- Keeps a magnetic seal from sliding back against a ball bearing in a vacuum feedthrough.
- Datum: the bearing's end face. The seal's flat end, 35 mm outside and 22 mm inside, stands 2.0 mm away when seated.
- The housing bore round this gap is 36 mm.
- Of the bearing, only the standing outer ring may be touched; its face is open from 34.6 to 36 mm diameter. The inner ring turns and reaches 24.4 mm.
- Neither bearing thrust nor clamping force may reach the seal: 0.2 to 0.6 mm of end play must remain.
- The part must not lead the seal's magnetic flux into the bearing.
- Air side, up to 90 °C.
- 300 a year.

A loose ring is enough, since it carries no thrust. At 1.6 mm long it leaves 0.4 mm of play in the 2.0 mm gap, the middle of the allowed range. Parting from tube holds that length without grinding or matching, and tumbling takes off the burrs.

304 stainless is nonmagnetic, so the ring does not bridge the seal's flux to the bearing.

The outside is 35.9 mm, which slides in the 36 mm bore and keeps the ring centred. It overlaps the bearing's standing ring by 0.65 mm all round. The bore of 31 mm stays 3.3 mm clear of the turning inner ring and leaves a wall of 2.45 mm.

CAD program (CadQuery, mm):

```python
"""Pole spacer."""

import cadquery as cq

LEAD_IN_D = 36
SPACER_D, SPACER_BORE, POLE_SPACER_L = LEAD_IN_D - 0.1, 31, 1.6  # keeps the poles away from the bearing

result = cq.Workplane("XY").circle(SPACER_D / 2).circle(SPACER_BORE / 2).extrude(POLE_SPACER_L)
```
